Behind a mains board at 325 V DC lies the earthed aluminium wall of its housing, 9 mm from the board's back. Provide a second barrier on that wall, in case a cut lead or solder bead gets in between.

From the board's lower front corner, x along it and z up:
- The board is 99.5 × 74 mm.
- Its four screw bosses, 8 mm across at the wall, stand at x 5 and 94.5, z 5 and 69.
- A cooling seat for the rectifier rises from the wall between x 6 and 23, z 36 and 59, and must stay bare. The rectifier's live leads come down at x 25 to 28.
- The flat wall extends at least 6 mm beyond the board above and below.

It must stay put with the drive in any position, and must not feed a flame. The housing is warm and closed. 5,000 a year.

A flat barrier on a flat wall needs only a sheet: 0.5 mm flame-retardant polycarbonate with an adhesive back, cut on a steel-rule die. The adhesive holds it without any screw that would pierce the insulation.

The film is 79.5 mm long, so its straight ends pass the bosses with 1 mm to spare and it needs no holes for them. The board's last 10 mm at each end must therefore stay free of live leads. It is 82 mm high, 4 mm more than the board above and below, which covers the wall where a stray lead could reach round the edge.

An open notch, 13.5 mm deep and 24 mm high, goes round the rectifier's seat with 0.5 mm of room. It ends at x 23.5, so film still lies under the live leads.

CAD program (FreeCAD, mm):

```python
"""Supply film, drawn flat as seen from the board: x runs along the board and y up it.

The board's lower front corner lies at x 188, y 12; the face at z = 0 sticks to the wall.
"""

import FreeCAD as App
import Part
from FreeCAD import Vector

FILM_T = 0.5
SUPPLY_BOARD = (188, 287.5, 12, 86)  # x, y
BRIDGE_AT = (216, 59.5)
BRIDGE = (18.5, 22, 3.5)
BRIDGE_NECK = 3


def frame(u0, u1, v0, v1, radius, grow=0):
    """A rectangular face with rounded corners."""
    u0, u1, v0, v1 = u0 - grow, u1 + grow, v0 - grow, v1 + grow
    r = radius
    up = Vector(0, 0, 1)
    return Part.Face(Part.Wire([
        Part.makeLine(Vector(u0 + r, v0, 0), Vector(u1 - r, v0, 0)),
        Part.makeCircle(r, Vector(u1 - r, v0 + r, 0), up, 270, 360),
        Part.makeLine(Vector(u1, v0 + r, 0), Vector(u1, v1 - r, 0)),
        Part.makeCircle(r, Vector(u1 - r, v1 - r, 0), up, 0, 90),
        Part.makeLine(Vector(u1 - r, v1, 0), Vector(u0 + r, v1, 0)),
        Part.makeCircle(r, Vector(u0 + r, v1 - r, 0), up, 90, 180),
        Part.makeLine(Vector(u0, v1 - r, 0), Vector(u0, v0 + r, 0)),
        Part.makeCircle(r, Vector(u0 + r, v0 + r, 0), up, 180, 270),
    ]))


def bridge_body(x=0, z=0, grow=0, short=0):
    """Seen from the board, about its pins; short: so much less on their side."""
    return frame(x - BRIDGE_NECK - BRIDGE[0], x - BRIDGE_NECK - short, z - BRIDGE[1] / 2, z + BRIDGE[1] / 2, 1 + grow, grow)


def flat(outer, *holes, thickness):
    """A die-cut gasket or film."""
    part = outer.extrude(Vector(0, 0, thickness))
    for hole in holes:
        part = part.cut(hole.extrude(Vector(0, 0, thickness)))
    return part


SUPPLY_FILM = (SUPPLY_BOARD[0] + 10, SUPPLY_BOARD[1] - 10, SUPPLY_BOARD[2] - 4, SUPPLY_BOARD[3] + 4)

result = flat(frame(*SUPPLY_FILM, 3), bridge_body(*BRIDGE_AT, 1, 2.5), thickness=FILM_T)
Part.show(result)
```
